Please design the ring that holds a sensor's dome window up against a lamp's base. Heights are from the lower rim of the base's round drum.

The drum is 51.4 mm across outside and 46.4 inside. A deck closes it; the deck's upper face is 11.7 up and falls 0.6° toward 90°, the side that faces the wall. Four openings pass through the deck at 0°, 90°, 180° and 270°, each 25° wide, between radii 21.3 and 23.2.

The window's flange is 43.2 mm across, with its underside at −3.0; the dome below it is 39.4 across, centred at −3.3. Nothing may block its view from 14° below level downward. Two sponge rings of 2 mm cord, 39.5 and 47 mm bore, seal flange and drum, and both should be squeezed to 1.3 mm.

It is pushed on from below, with no fastener in sight. Outdoors, IP55. Yearly need: 100,000.

With no fastener allowed in sight and four openings in the deck, snap hooks are the natural fixing. Polycarbonate gives them the spring and stands the weather. The ring is injection moulded, with two jaws forming the outside of skirt and hooks.

Two faces set the seals. The inner ledge lies at −4.3, 1.3 mm under the flange. The outer face lies at −1.3, the same distance under the drum.

Four hooks, 8.6 mm wide and about 1.3 thick, reach up through the deck and catch by 0.5 mm. They are curved with the ring, so their inner corners lie 0.97 mm from the neutral axis. Over 10 mm of length the bending strain is 3 × 0.97 × 0.5 / 10² = 1.5%, which the material takes easily. Because the deck slopes, the catch at 90° lies 0.25 mm lower than those at 0° and 180°, and the one at 270° as much higher, so all four bear. That holds only one way round: half a turn out, the seals have about 1.8 mm of room at 90° instead of 1.3, which hardly squeezes a 2 mm cord. Hooks and openings are alike and don't prevent it, so a sunk dot in the ring's lower face, 1 mm across and 0.3 deep, marks 90°. It is in sight as the ring is pushed on, and belongs on the side of the base that faces the wall.

The opening is 39.8 mm across. The ring ends 2.5 mm below the dome's centre with a 3.5 mm round, which stays above the 14° line of sight.

CAD program (CadQuery, mm):

```python
"""Bezel. z points up, and z = 0 lies 23.3 mm below the drum's lower rim."""

from math import radians, sin, tan
import cadquery as cq

DRAFT = 1.5
BORE_DRAFT = 0.5
DOME_R = 19.7
DRUM_R, BEZEL_LOW, BEZEL_TOP = 25.8, 17.5, 22
DRUM_IN = 23.2
DECK = 35
FLANGE_R = 21.6
LEDGE = 19
HOOK_W, HOOK_ARC, BARB, BEZEL_SKIRT, DECK_DRAFT = 8.6, 25, 0.5, 25, 0.6  # four hooks catch on the deck


def lean(depth, angle=BORE_DRAFT):
    return depth * tan(radians(angle))


def spun(*section, arc=360):
    """A round body about z from its half section (radius, height); a part turn is centred on +x."""
    body = cq.Workplane("XZ").polyline(section).close().revolve(arc, (0, 0, 0), (0, 1, 0))
    return body.rotate((0, 0, 0), (0, 0, 1), -arc / 2) if arc < 360 else body


skirt, bore = DRUM_IN - 0.05, FLANGE_R + 0.2
flanks = (
    cq.Workplane("XY", origin=(0, 0, BEZEL_SKIRT))
    .rect(2 * DRUM_R, HOOK_W)
    .extrude(DECK - BEZEL_SKIRT + 4, taper=DRAFT)
)
bezel = (
    spun((DOME_R + 0.2, BEZEL_LOW), (DRUM_R - 0.1, BEZEL_LOW), (DRUM_R, BEZEL_TOP), (skirt, BEZEL_TOP), (skirt, BEZEL_SKIRT),
         (bore, BEZEL_SKIRT), (bore - 0.1, LEDGE), (DOME_R + 0.2, LEDGE))
    .faces("<Z")
    .edges(cq.selectors.RadiusNthSelector(-1))
    .fillet(3.5)
)
for turn in range(0, 360, 90):
    catch = DECK - lean((DRUM_IN + BARB / 2) * sin(radians(turn)), DECK_DRAFT) + 0.03
    hook = spun((bore, BEZEL_SKIRT), (skirt, BEZEL_SKIRT), (skirt, catch), (DRUM_IN + BARB, catch), (DRUM_IN + BARB, catch + 0.7),
                (skirt, catch + 2.5), (bore + 0.15, catch + 2.5), arc=HOOK_ARC)
    bezel = bezel.union(hook.intersect(flanks).rotate((0, 0, 0), (0, 0, 1), turn))

# a sunk dot in the lower face marks 90 degrees, where the deck is lowest
bezel = bezel.cut(cq.Workplane("XY", origin=(0, DOME_R + 1.3, BEZEL_LOW)).circle(0.5).extrude(0.3))

result = bezel
```
